Brake calipers leave us tested and clean inside, and the hose port has to stay that way until a garage fits the hose. We need something that closes it in transit. The port is an M12 x 1 internal thread, 18 mm deep, with an 11 mm core, in a flat machined face about 20 mm across. A 4 mm pin stands beside it, 14.5 mm from the port's axis and 6.5 mm above the face. It must go in by hand without tools, survive rattling in a box, come out by hand, and be easy to notice so that nobody leaves it in. It sees traces of brake fluid but no pressure. 40,000 a year, each used once.

A push-in plug is quicker than a threaded one, and LDPE is soft enough to bite into the thread without marking it. The tip is 10.9 mm across and enters the 11 mm core freely. From there the shank widens to 12.1 mm near the flange, so it wedges ever tighter into the thread's crests. It goes 7 mm deep.

An 18 mm flange, 1.5 mm thick, lies on the machined face and keeps dirt off. It stays 3.5 mm clear of the pin.

A pull tab on the flange, 10 mm wide and 1.5 mm thick, lets the plug be pulled out by hand. The round flange alone lies flat and ends 1 mm inside the face's edge, so no fingernail gets under it. The tab reaches 22 mm from the port's axis, and the plug goes in with its tab pointing away from the pin. On that side the face has a corner 13.3 mm from the axis, so the tab reaches 8.7 mm past it.

The plug is hollow from outside, with a wall of 1.7 to 2 mm and a 1.5 mm floor. That lets the shank give as it is pushed in, and the even wall cools quickly in the injection mould. Its taper releases it from the tool. Bright yellow makes it hard to overlook.

CAD program (OpenSCAD, mm):

```openscad
// Plug. Its taper bites into the port's thread.

$fn = 96;

PORT_D = 12;
PLUG_D = 18;
PLUG_HOLE = 8.5;
PLUG_DEPTH = 7;
TAB_W = 10;
TAB_REACH = 22;
TAB_ANGLE = -45;  // the tab points away from the pin beside the port

r = PORT_D / 2 + 0.045;
wall = 1.5;
tab_from = PLUG_D / 2 - 2.5;  // inside the flange, clear of the hole
tab_r = 2;

// arc that rounds the corner p between its neighbours a and b
function fillet(a, p, b, radius, steps = $fn / 4) =
    let (
        u = (a - p) / norm(a - p),
        v = (b - p) / norm(b - p),
        half = acos(u * v) / 2,
        center = p + (u + v) / norm(u + v) * radius / sin(half),
        from = p + u * radius / tan(half) - center,
        to = p + v * radius / tan(half) - center,
        start = atan2(from.y, from.x),
        sweep = (atan2(to.y, to.x) - start + 540) % 360 - 180
    )
    [for (i = [0 : steps])
        let (angle = start + sweep * i / steps)
        center + radius * [cos(angle), sin(angle)]];

module tab() {
    rotate(TAB_ANGLE)
        linear_extrude(wall)
            hull() {
                translate([tab_from, -TAB_W / 2])
                    square([TAB_REACH - tab_r - tab_from, TAB_W]);
                for (side = [-1, 1])
                    translate([TAB_REACH - tab_r, side * (TAB_W / 2 - tab_r)])
                        circle(tab_r);
            }
}

module plug() {
    flange = [PLUG_D / 2, 0];
    rim = [PLUG_D / 2, wall];
    mouth = [PLUG_HOLE / 2, wall];
    floor_edge = [PLUG_HOLE / 2 - 0.3, wall - PLUG_DEPTH];
    floor_center = [0, wall - PLUG_DEPTH];

    rotate_extrude()
        polygon(concat(
            [
                [0, -PLUG_DEPTH],
                [r - 0.6, -PLUG_DEPTH],
                [r, -2.5],
                [r, 0],
                flange
            ],
            // rim of the head and mouth of the hole
            fillet(flange, rim, mouth, 0.4),
            fillet(rim, mouth, floor_edge, 0.4),
            // floor of the hole
            fillet(mouth, floor_edge, floor_center, 0.8),
            [floor_center]
        ));
}

union() {
    plug();
    // pull tab, past the edge of the port's face
    tab();
}
```
